On a teaching robot, two breadboards stand on edge above the deck as walls, and this part holds one lower corner of a wall. The datum is the centre of a 4.5 mm hole at the top of the 6 mm deck. The wall's outer face is 14 mm inward from there, and the wall is 8.5 mm thick. Its own 4.5 mm hole lies 57.5 mm above the deck, with its axis pointing inward. At one front corner a camera board's edge is 30 mm inward of the datum and must not be touched. Students plug in parts from outside; at worst one corner takes a 10 N push at the wall's top edge, 105 mm above the deck. Each robot has four such corners, so 24 pieces are needed a year.

A vertical hole in the deck and a level one in the wall can be joined by a single bent rod with a thread at each end. That replaces a pillar, an angle and their screws.

The rod is 4 mm thick, and M4 nuts clamp deck and wall from both sides. The weakest place is the thread's root just above the deck nut, 101 mm below the wall's top edge. A 10 N push gives 1,010 N mm on 3.04 mm³, or 332 MPa. Mild steel at 235 MPa would stay bent. Bright drawn C45 yields at about 500 MPa, so I use that.

The upright leg is 70.5 mm long and ends 7 mm below the deck, enough for washer and lock nut. The arm is 26.5 mm long. Its tip stops 3.5 mm short of the camera board, which leaves room for a thin nut inside the wall.

The bend's radius is 6 mm on the rod's centre line, and leaves the arm straight where its nuts run. Blackening protects the steel and hardly changes the threads.

The part in build123d (millimetres):

```python
"""Wall post. The origin is the centre of the rod's lower end, 13 mm below the datum; z points up, and x inward along the arm."""

from build123d import *

ACRYLIC = 6
DECK_TOP = 47
DECK_UNDER = DECK_TOP - ACRYLIC
WALL_H = 55
WALL_X = 44
WALL_Z = DECK_TOP + 50 + WALL_H / 2
WALL_HOLE_Z = 20
POST_D, POST_X, POST_BEND_R, POST_CHAMFER = 4, 66.5, 6, 0.4
POST_FOOT_Z, POST_ARM_Z, POST_TIP_X = DECK_UNDER - 7, WALL_Z - WALL_HOLE_Z, WALL_X - 4  # the tip ends at a thin nut, 3.5 from the camera board
POST_RISE, POST_REACH = POST_ARM_Z - POST_FOOT_Z, POST_X - POST_TIP_X

with BuildPart() as post:
    with BuildLine(Plane.XZ):
        FilletPolyline((0, 0), (0, POST_RISE), (POST_REACH, POST_RISE), radius=POST_BEND_R)
    with BuildSketch():
        Circle(POST_D / 2)
    sweep()
    chamfer(post.faces().filter_by(GeomType.PLANE).edges(), POST_CHAMFER)

result = post.part
```
